- Frames the mouth of an oven chamber; the door shuts against the chamber's edge in front of it.
- Datum: x from the middle, z up from the frame's lower edge, y back from its face.
- Chamber: 461.6 x 351.6 mm outside, centred at z 198. It passes 6 mm through the frame and is welded to it.
- Below: control panel, M4 screws from underneath at x 0 and ±200, y 12.
- Above: a head section stands on the frame at z 384.
- Sides: panels with inner faces at x ±294, starting at y 42; M4 thread-forming screws at y 52, z 94 and 249.
- Door strike: two M5 screws at z 181, x -275.5 and -263.5, with a 3 mm plate behind. It pulls forward with up to 280 N.
- Door switch: 16 mm hole at x -276, z 19.
- Chamber at up to 300 °C, with steam. 2,000 a year.

The frame is welded to a hot chamber in steam, so it is stainless 304: 1 mm sheet, laser-cut and folded.

The opening is 462.2 x 352.2 mm. That leaves 0.3 mm all round the chamber, enough to slide it in and little enough to weld.

Only 9.9 mm of face remains above the opening, and a flat strip that narrow would buckle in welding. So the top and bottom edges fold back 20 mm. The folds stiffen the strips and give the head and the control panel a flat seat. The lower one has 5.4 mm holes for clinch nuts, because 1 mm sheet holds too little thread for a joint that carries load.

The side posts are 63 mm wide, which leaves room for strike and door switch beside the chamber. Their wings run 61 mm back, 19 mm past the side panels' front edges, and the panels' screws bite there.

CAD program (OpenSCAD, mm):

```openscad
// Front frame. The origin lies 55 mm in front of its face and 109 mm below its lower edge, in the middle of its width.

$fn = 96;

THIN = 0.8;
T = 1;
BEND = 2 * T;
FLANGE = 20;
GAP = 0.2;
PILOT = 2.8;
CLINCH_NUT = 5.4;
CLEAR5 = 5.5;
HALF = 294;
DECK = 109;
SEAM = 493;
FRAME_Y = 55;
LAP_Y = 116;
FRONT_SCREW_Y = 107;
SIDE_SCREWS = [for (z = [203, 358]) [FRONT_SCREW_Y, z]];
FASCIA_SCREWS = [for (x = [-200, 0, 200]) [x, FRAME_Y + 12]];
CHAMBER_W = 460;
CHAMBER_H = 350;
CHAMBER_Z = 307;
DOOR_Z = 328;
LATCH_W = 49;
DOOR_SWITCH = [-276, 128];
HANDLE_X = LATCH_W / 2 - HALF;
STRIKE_WEB = 31;
STRIKE_FOOT = 45;
STRIKE_Y = -(STRIKE_WEB + STRIKE_FOOT) / 2;
STRIKE_SCREWS = [-6, 6];
SWITCH_CUT = 16;
eps = 0.01;

// A block between two values of x, y and z.
module slab(x, y, z) {
    translate([x[0], y[0], z[0]])
        cube([x[1] - x[0], y[1] - y[0], z[1] - z[0]]);
}

// A rectangle from y = 0 to depth, with its two front corners rounded.
module rounded_front(width, depth, r) {
    hull() {
        for (side = [-1, 1])
            translate([side * (width / 2 - r), r]) circle(r);
        translate([-width / 2, r]) square([width, depth - r]);
    }
}

// Section of a sheet with both ends bent to the rear.
module channel(width, depth) {
    difference() {
        rounded_front(width, depth, BEND);
        translate([0, T]) rounded_front(width - 2 * T, depth, BEND - T);
    }
}

// Extrudes an outline in x and z through the front plate.
module front_cut(x, z) {
    translate([x, FRAME_Y - eps, z])
        rotate([-90, 0, 0])
            linear_extrude(T + 2 * eps) children();
}

module frame() {
    // front plate with the top and bottom flanges
    translate([0, FRAME_Y, (DECK + SEAM) / 2])
        rotate([0, 90, 0])
            linear_extrude(2 * (HALF - BEND), center = true)
                channel(SEAM - DECK, FLANGE);

    // front plate with the side walls
    translate([0, FRAME_Y, DECK + BEND])
        linear_extrude(SEAM - DECK - 2 * BEND)
            channel(2 * HALF, LAP_Y - FRAME_Y);
    for (x = [-HALF, HALF - T])
        slab([x, x + T], [FRAME_Y + BEND + T, LAP_Y], [DECK + GAP, SEAM - GAP]);
}

// chamber opening
module opening() {
    r = 2 * THIN;
    front_cut(0, CHAMBER_Z)
        offset(r = r)
            square([CHAMBER_W + 2 * THIN + 3 * GAP - 2 * r,
                    CHAMBER_H + 2 * THIN + 3 * GAP - 2 * r], center = true);
}

// screw and switch holes
module fascia_holes() {
    for (p = FASCIA_SCREWS)
        translate([p[0], p[1], DECK - eps])
            cylinder(d = CLINCH_NUT, h = T + 2 * eps);
}

module side_holes() {
    for (p = SIDE_SCREWS)
        translate([0, p[0], p[1]])
            rotate([0, 90, 0])
                cylinder(d = PILOT, h = 2 * (HALF + T), center = true);
}

module strike_holes() {
    for (x = STRIKE_SCREWS)
        front_cut(HANDLE_X + x, DOOR_Z + STRIKE_Y) circle(d = CLEAR5);
}

module switch_hole() {
    front_cut(DOOR_SWITCH[0], DOOR_SWITCH[1]) circle(d = SWITCH_CUT);
}

difference() {
    frame();
    opening();
    fascia_holes();
    side_holes();
    strike_holes();
    switch_hole();
}
```
